- Two hundred a year are needed of this valve body, which blocks oil so that a prosthetic knee can't bend.
- Datum: the lower edge of a reamed 2.5 mm throat, at the top of a 4 mm gallery in aluminium 7075. The edge is coined to a 90-degree seat, 0.1 mm wide.
- Oil comes from below at up to 210 bar, and must press the piece shut.
- Above, a 3 mm round eccentric crosses at right angles. Its centre is 0.64 mm beside the gallery's axis, and 4.64 mm above the datum when locked, 3.36 mm when open. Locked, it must not touch. Open, it must hold the piece off its seat.
- Below, a spring of 3.5 mm outside and 2.9 mm inside diameter stands 11 mm under the datum. Seated, it needs about 3.9 mm of length.
- Open, every passage must exceed the 3.14 mm² of the port that follows.

The oil does the closing: 4.9 mm² x 21 MPa = 103 N. On the coined ring that is 103 / sin 45° / 0.785 mm² = 186 MPa, which 7075 bears.

- **Cone.** 90 degrees, to match the seat, on a 3 mm nose.
- **Stem.** 1.2 mm thick, it leaves 3.8 mm² in the throat. Its tip stands 2.8 mm above the seat, with a 2 mm radius. The eccentric clears it by 0.39 mm when locked and pushes it 0.88 mm down when open. The radius is centred close to the stem's root, so a push from the side hardly bends the root.
- **Tail.** It is 3.94 mm across and guides the cone over 4.2 mm of gallery. Two flats leave it 1.4 mm thick, with about 7 mm² for the oil.
- **Spring end.** A 2.8 mm spigot centres the spring.

I turn it from stainless 420 and harden it to 50 HRC, since the thin stem carries the whole load at its tip. Cone and guide are ground in one holding, so that they share an axis.

CAD program (build123d, mm):

```python
"""Lock poppet."""

import math
from build123d import *

DOWN = (Align.CENTER, Align.CENTER, Align.MAX)
SIDES = (-1, 1)


def tan(angle):
    return math.tan(math.radians(angle))


def outline(points, plane=Plane.XY):
    with BuildSketch(plane) as sketch:
        with BuildLine():
            for a, b in zip(points, points[1:] + points[:1]):
                if len(b) == 3:
                    RadiusArc(a[:2], b[:2], -b[2])
                elif math.dist(a[:2], b) > 1e-6:
                    Line(a[:2], b)
        make_face()
    return sketch.sketch


def half_section(outside, inside=()):
    """The section of a turned piece: outside and inside are (radius, z), both from the bottom up."""
    inside = list(inside) or [(0, outside[0][1]), (0, outside[-1][1])]
    return outline(list(outside) + backwards(inside), Plane.XZ)


def backwards(points):
    return [(*p[:2], -q[2]) if len(q) == 3 else p[:2] for p, q in zip(points[::-1], [()] + points[:0:-1])]


LEAD_IN = 0.3  # the chamfer on the spigot's end, where it enters the spring
RAMP_ANGLE = 30
GALLERY_D = 4
LOCK_SEAT_D = 2.5
POPPET_R, POPPET_STEM_R, POPPET_DOME_R, POPPET_TIP, POPPET_GUIDE_R = 1.5, 0.6, 2, 2.8, GALLERY_D / 2 - 0.03
POPPET_FLATS, POPPET_FLATS_Z, POPPET_NECK_Z, POPPET_SPRING_Z, POPPET_TAIL, POPPET_SPIGOT_R = 1.4, -1.1, -2.1, -7.1, -8, 1.4
POPPET_OUTSIDE = [(POPPET_SPIGOT_R - LEAD_IN, POPPET_TAIL), (POPPET_SPIGOT_R, POPPET_TAIL + LEAD_IN), (POPPET_SPIGOT_R, POPPET_SPRING_Z), (POPPET_GUIDE_R, POPPET_SPRING_Z),
                  (POPPET_GUIDE_R, POPPET_NECK_Z - (POPPET_GUIDE_R - POPPET_R) / tan(RAMP_ANGLE)), (POPPET_R, POPPET_NECK_Z), *((r, LOCK_SEAT_D / 2 - r) for r in (POPPET_R, POPPET_STEM_R)),
                  (POPPET_STEM_R, POPPET_TIP - POPPET_DOME_R + math.sqrt(POPPET_DOME_R**2 - POPPET_STEM_R**2)), (0, POPPET_TIP, POPPET_DOME_R)]

with BuildPart() as poppet:
    revolve(half_section(POPPET_OUTSIDE), Axis.Z)
    with Locations([(0, side * (POPPET_FLATS + GALLERY_D) / 2, POPPET_FLATS_Z) for side in SIDES]):
        Box(2 * GALLERY_D, GALLERY_D, -POPPET_TAIL, align=DOWN, mode=Mode.SUBTRACT)

result = poppet.part
```
